A robotic mower trails on one free-swivelling wheel, and this part joins that wheel to its upright stem. Datum: the swivel axis, at ground level.

The wheel is 70 mm in diameter and 40 mm wide over its bushes. Its axle, 5.8 mm thick, lies 15 mm behind the swivel axis and 35 mm up. The axle's head and clip leave 48.2 mm between them. The steel stem is 7.8 mm thick and stands in the fork from 73 to 90 mm up, where its collar rests on the fork.

When the wheel catches an edge, the drive pulls with up to 67 N at the axle. The fork swings all the way round, and the blade guard comes within 59 mm of the swivel axis. Wet grass and sap are constant. 60,000 a year.

The hard spot is the stem's seat. A pull of 67 N at the axle makes 67 × 46.5 = 3.1 Nm at the middle of the 17 mm bore. Between its lead-ins the bore grips the stem over 15.4 mm, and 6M/(dL²) gives a peak pressure of about 10 MPa. Glass-filled nylon takes that for long, and a mould gives the shape in one piece.

The bore is 7.74 mm, so the stem is pressed in. Its boss is 14.5 mm across at the top, and four ribs spread its load over the crown.

The cheeks are about 3.5 mm thick at the axle and 4.3 mm at the crown, which is also the draft. They leave 0.5 mm beside the wheel's bushes, and the crown clears the tread by 3 mm. The axle holes are 5.9 mm, cored by two side pins. The fork reaches only 26 mm behind the swivel axis, and its rear corners swing 36 mm from it, well clear of the guard.

The model, in CadQuery:

```python
"""Caster fork."""

import math
import cadquery as cq

PIN_DRAFT = 0.6
CASTER_R = 35
TRAIL = 15
FORK_X, FORK_Z, FORK_T, FORK_TOP = 20.5, 73, 3.5, 90
STEM_D = 7.8
AXLE_D = 5.8


def tan(degrees):
    return math.tan(math.radians(degrees))


def post(root, tip, d):
    """A round post, d across at its tip."""
    high = tip - root
    return cq.Workplane(obj=cq.Solid.makeCone(d / 2 + high * tan(PIN_DRAFT), d / 2, high, cq.Vector(0, 0, root)))


def rib(end, root, tip, t=1.6):
    """A drafted rib from the axis to end, t thick at its tip."""
    x, y = end
    high = tip - root
    spread = 2 * high * tan(PIN_DRAFT)
    return (
        cq.Workplane(cq.Plane(origin=(x / 2, y / 2, root), xDir=(x, y, 0), normal=(0, 0, 1)))
        .rect(math.hypot(x, y) + spread, t + spread)
        .workplane(offset=high)
        .rect(math.hypot(x, y), t)
        .loft(ruled=True)
    )


def turned(profile):
    """A solid of revolution about Z from its section (r, z)."""
    return cq.Workplane("XZ").polyline(profile).close().revolve(360, (0, 0), (0, 1))


top, out = FORK_Z + FORK_T, FORK_X + FORK_T
cheek = [(13, top), (-TRAIL + 8, CASTER_R - 8), (-TRAIL - 9, CASTER_R - 8), (-TRAIL - 11, top)]
fork = (
    cq.Workplane("YZ")
    .polyline(cheek)
    .close()
    .extrude(30, both=True)
    .edges("|X")
    .edges("<Z")
    .fillet(7)
)

# drafted legs and the bridge between them
outer = out + 0.4 - (top - 20) * tan(PIN_DRAFT)
inner = FORK_X - 0.4 + (FORK_Z - 20) * tan(PIN_DRAFT)
legs = (
    cq.Workplane("XZ")
    .polyline([
        (-out - 0.4, top),
        (-outer, 20),
        (-inner, 20),
        (-FORK_X + 0.4, FORK_Z),
        (FORK_X - 0.4, FORK_Z),
        (inner, 20),
        (outer, 20),
        (out + 0.4, top),
    ])
    .close()
    .extrude(40, both=True)
)
fork = fork.intersect(legs)

# stem socket and its ribs
fork = fork.union(post(top - 1, FORK_TOP, 14.5))
limit = turned([(0, top - 1), (26, top - 1), (26, top + 1), (7, FORK_TOP - 2), (0, FORK_TOP - 2)])
for end in ((22, -6), (-22, -6), (12, -22), (-12, -22)):
    fork = fork.union(rib(end, top - 1, FORK_TOP - 1, 2.2).intersect(limit))

# stem and axle bores
r = STEM_D / 2 - 0.03
stem = turned([(0, FORK_Z), (r + 0.5, FORK_Z), (r, FORK_Z + 0.8), (r, FORK_TOP - 0.8), (r + 0.5, FORK_TOP), (0, FORK_TOP)])
axle = cq.Workplane("YZ").center(-TRAIL, CASTER_R).circle((AXLE_D + 0.1) / 2).extrude(30, both=True)

result = fork.cut(stem).cut(axle)
```
